Two hollow plastic legs carry the front of a small drone, and each needs a soft sole, so 100,000 a year. It should grip smooth floors and take the knock of landing, up to 17 N on one leg.

The leg's end is flat, 6.3 mm deep and 9.2 mm wide, straight on one long side and rounded on the other. In the middle of its depth and width is a 3 mm hole through a floor 1.3 mm thick; above that the leg is hollow, 3.7 mm deep and 6.6 mm wide at the floor, with an antenna 3.7 mm above the floor's inner face. The leg's end stands 1.2 mm above the ground. The sole must go on by hand from below, stay on outdoors and be replaceable.

Grip, softness and a fit by hand all point to a rubbery material. I choose TPE, which is injection moulded like a plastic and can stretch through the leg's hole.

The sole is 1.2 mm thick, the height between leg and ground. Its outline follows the leg's end, set in by 0.1 mm at the top and 0.6 mm at the ground, so the edge doesn't catch and peel.

The stem is oblong, 3 mm by 4.5 mm with the long way across the leg's width, and as long as the floor is thick. A round stem in a round hole would let the sole turn, and a quarter turn would put its ends 1.35 mm outside the leg, where they catch and peel. The leg's 3 mm hole must therefore become oblong too, 3 mm by 4.5 mm the same way round, and I ask the leg's designer for that before either part is made.

Above the stem a barb 3.6 mm by 5.1 mm, as large as the hollow's rounded side allows, catches 0.3 mm all round behind the floor. It then narrows to 2.4 mm by 3.9 mm over 1.6 mm, so that it finds the hole. That ends about 2 mm below the antenna. No glue is needed, and a worn sole pulls out.

CAD program (FreeCAD, mm):

```python
"""Leg pad. z = 0 is the ground, the stem's axis stands at x = 7.45, and the straight long side faces -x."""

import math
import FreeCAD as App
import Part
from FreeCAD import Vector

THIN = 1.2  # the leg's floor is 0.1 thicker
LEG_FOOT = (4.3, 10.6, 4.6)
PAD_H, PAD_STEM = 1.2, 3
STEM_LONGER = 1.5  # across the leg's width the stem is this much longer, so that the sole can't turn


def oblong(d, z):
    """The outline of stem or barb: d deep, and longer across the leg's width."""
    x, y, r = (LEG_FOOT[0] + LEG_FOOT[1]) / 2, STEM_LONGER / 2, d / 2
    p = [Vector(a, b, z) for a, b in ((x + r, -y), (x + r, y), (x, y + r), (x - r, y), (x - r, -y), (x, -y - r))]
    return Part.Wire([
        Part.LineSegment(p[0], p[1]).toShape(),
        Part.Arc(p[1], p[2], p[3]).toShape(),
        Part.LineSegment(p[3], p[4]).toShape(),
        Part.Arc(p[4], p[5], p[0]).toShape(),
    ])


def polar(radius, angle, centre=(0, 0)):
    return centre[0] + radius * math.cos(math.radians(angle)), centre[1] + radius * math.sin(math.radians(angle))


def leg_section(sizes, z, inset=0):
    """The outline of the leg's end, set in by inset: flat toward the craft and round outside."""
    inner, outer, half = sizes[0] + inset, sizes[1] - inset, sizes[2] - inset
    r = max(1.3 - inset, 0.4)
    a = math.degrees(math.asin((half - r) / (outer - r)))
    c = polar(outer - r, a)[0]
    points = [(inner, -half + r), polar(r, 225, (inner + r, -half + r)), (inner + r, -half), (c, -half), polar(r, -45 - a / 2, (c, -half + r)), polar(outer, -a), (outer, 0)]
    p = [Vector(x, y, z) for x, y in points + [(x, -y) for x, y in points[-2::-1]]]
    arcs = [Part.Arc(p[k], p[k + 1], p[k + 2]).toShape() for k in (0, 3, 5, 7, 10)]
    return Part.Wire([
        arcs[0],
        Part.LineSegment(p[2], p[3]).toShape(),
        *arcs[1:4],
        Part.LineSegment(p[9], p[10]).toShape(),
        arcs[4],
        Part.LineSegment(p[12], p[0]).toShape(),
    ])


sole = Part.makeLoft([leg_section(LEG_FOOT, PAD_H, 0.1), leg_section(LEG_FOOT, 0, 0.6)], True, True)
floor = PAD_H + THIN + 0.1
stem = Part.Face(oblong(PAD_STEM, PAD_H)).extrude(Vector(0, 0, floor - PAD_H))
barb = Part.makeLoft([oblong(PAD_STEM + 0.6, floor), oblong(PAD_STEM - 0.6, floor + 1.6)], True, True)  # its barb catches behind the leg's floor

result = sole.fuse(stem).fuse(barb).removeSplitter()
Part.show(result)
```
